- In a switch's snap mechanism a coil spring pushes a rocker's crank over dead centre. This piece seats the spring's fixed end and keeps the spring straight.
- Datum: the centre of the anchor, a fixed plastic post 7 mm across. The piece rocks on it through 28°.
- Spring: 14 outside, 9 bore, its end 4 mm from the datum, up to 425 N.
- Crank: ends in a round knuckle, 4 mm across. Its distance is 48.3 with the contacts open, 42.9 at dead centre and 50.5 closed.
- A flat seat on the knuckle, 1.5 thick, sends a stem 8.2 wide back through the same bore, lying against this piece.
- The crank's arm lies in front of this piece's level. Behind it, on the side away from the rocker's pins, the way past the knuckle is free, up to the rocker's hub, 12 mm across and 59.9 away.
- Greased; 20,000 a year.

The spring has to stay straight while its length and direction change. A flat tee does this and can be blanked. It is C45, hardened to 45 HRC against wear and blackened to hold grease.

- **Head:** 13.6 wide, with a round hollow that rocks on the post. The spring presses on two shoulders, 3 deep. Each sees 212 N × 1.65 mm/2.25 mm³ = 155 MPa.
- **Stem:** 8.2 wide and 1.5 thick. With the seat's stem beside it the pair measures 8.7 across corners, inside the 9 bore. It ends at 38, which leaves 2.9 to the knuckle at dead centre.
- **Finger:** 2 wide, running on to 51.5 along one side of the knuckle. It turns the guide with the crank that way; the other way, the two stems in the spring do so. It still reaches the knuckle at 50.5, and at dead centre ends more than 2 mm short of the hub.

The part in CadQuery (millimetres):

```python
"""Spring guide. On the front plate's anchor. Its finger lies along the knuckle, behind the crank."""

import cadquery as cq

KNUCKLE = 4
ANCHOR_D = 7
TEE_HEAD, TEE_W, TEE_T, STEM_W, STEM_L, FINGER_L = 4, 13.6, 1.5, 8.2, 38, 13.5


def outline(corners, thickness):
    """A polygon from (x, y, corner radius)."""
    plate = cq.Workplane("XY").polyline([(x, y) for x, y, _ in corners]).close().extrude(thickness)
    for x, y, r in corners:
        plate = plate.edges(cq.selectors.NearestToPointSelector((x, y, thickness / 2))).fillet(r)
    return plate


def tee(pivot, tip):
    """Its head takes one end of a snap spring and rocks on the pivot. The stems of two overlap in the spring, and keep it straight."""
    side = [(1, TEE_W / 2, 0.6), (TEE_HEAD, TEE_W / 2, 0.6), (TEE_HEAD, STEM_W / 2, 0.4)]
    corners = [(x, -y, r) for x, y, r in side] + [(STEM_L, -STEM_W / 2, 2), *tip] + side[::-1]
    return outline(corners, TEE_T).cut(cq.Workplane("XY").circle(pivot / 2 + 0.03).extrude(TEE_T))


inner, end = KNUCKLE / 2 + 0.03, STEM_L + FINGER_L

result = tee(ANCHOR_D, [(STEM_L, inner, 2), (end, inner, 0.5), (end, STEM_W / 2, 1)])
```
